This is the front half of a solenoid plunger that shoots a football. It must be non-magnetic, since only the rear half may be drawn into the coil.

Datum: the front face of a rubber stop ring, 44 mm outside and 28 mm inside, on the plunger's axis. At rest your part sits against that face. It runs back through the ring and a plastic guide of 18.4 mm bore, and meets an 18 mm steel rod 134 mm behind the datum. The steel rod carries an M10 stud 20 mm long. A 3 x 16 mm spring pin crosses this joint 10 mm ahead of the meeting face.

The ball is 220 mm across; its centre is 150 mm ahead of the datum and 20 mm below the axis. The plunger travels 80 mm forward, pulled with up to 240 N. When a shot misses, the sudden stop pulls about 200 N through the joint. Five a year, used indoors.

Non-magnetic, tough under blows and able to slide in a plastic guide: PA6 bar does all three, and turning suits a round part in fives.

The shank is 18 mm across, like the steel behind it, with 0.4 mm play in the guide. It is 134 mm long, so it ends where the steel begins.

In front it widens to a mushroom nose of 36 mm. The nose's rear face overlaps the rubber ring's 28 mm bore by 4 mm all round and so stops the return stroke. The nose is 13 mm long, which leaves about 28 mm of run before it meets the ball. Its front is rounded to 22 mm radius with a small flat, because it strikes the ball above centre and a sharp rim would dig in.

The M10 thread is 23 mm deep, so the 20 mm stud cannot bottom before the faces meet. The pin in its 3 mm cross hole locks the thread against the shocks. Drill this hole through rod and stud together, once they are screwed tight: drilled apart, the two holes would not line up.

CAD program (OpenSCAD, mm):

```openscad
// Nylon rod, standing on its nose: z = 0 is the nose's rear face, which rests on the datum, and z runs back along the axis.

$fn = 96;

PLUNGER_D = 18;
NOSE_D = 36;
NOSE_L = 13;
NYLON_L = 134;
PLUNGER_THREAD = 10;
NYLON_THREAD = 23;
NOSE_FLAT = 4;
NOSE_RIM = 3;
NOSE_R = 22;
PIN_D = 3;
PIN_IN = 10;
PITCH = 1.5;
EDGE = 0.5;

ARC_STEPS = 24;
eps = 0.01;

// Points of the minor arc of radius r that runs clockwise from a to b.
function radius_arc(a, b, r) =
    let (
        d = b - a,
        c = norm(d),
        centre = (a + b) / 2 + sqrt(r * r - c * c / 4) / c * [d.y, -d.x],
        start = atan2(a.y - centre.y, a.x - centre.x),
        sweep = 2 * asin(c / 2 / r)
    )
    [for (i = [0 : ARC_STEPS])
        let (t = start - sweep * i / ARC_STEPS)
        centre + r * [cos(t), sin(t)]];

module profile() {
    nose = radius_arc([NOSE_D / 2, -NOSE_RIM], [NOSE_FLAT, -NOSE_L], NOSE_R);
    polygon(concat(
        [
            [0, -NOSE_L],
            [0, NYLON_L],
            [PLUNGER_D / 2 - EDGE, NYLON_L],
            [PLUNGER_D / 2, NYLON_L - EDGE],
            [PLUNGER_D / 2, 0],
            [NOSE_D / 2, 0]
        ],
        [for (i = [0 : ARC_STEPS - 1]) nose[i]],
        [[NOSE_FLAT, -NOSE_L]]
    ));
}

module hole(d, depth) {
    translate([0, 0, -depth])
        cylinder(d = d, h = depth + eps);
}

// Blind thread, drilled three pitches deeper.
module tapped(d, depth, pitch) {
    hole(d, depth);
    hole(d - pitch, depth + 3 * pitch);
}

difference() {
    rotate_extrude() profile();

    translate([0, 0, NYLON_L])
        tapped(PLUNGER_THREAD, NYLON_THREAD, PITCH);

    translate([0, 0, NYLON_L - PIN_IN])
        rotate([0, 90, 0])
            cylinder(d = PIN_D, h = PLUNGER_D + 2 * eps, center = true);
}
```
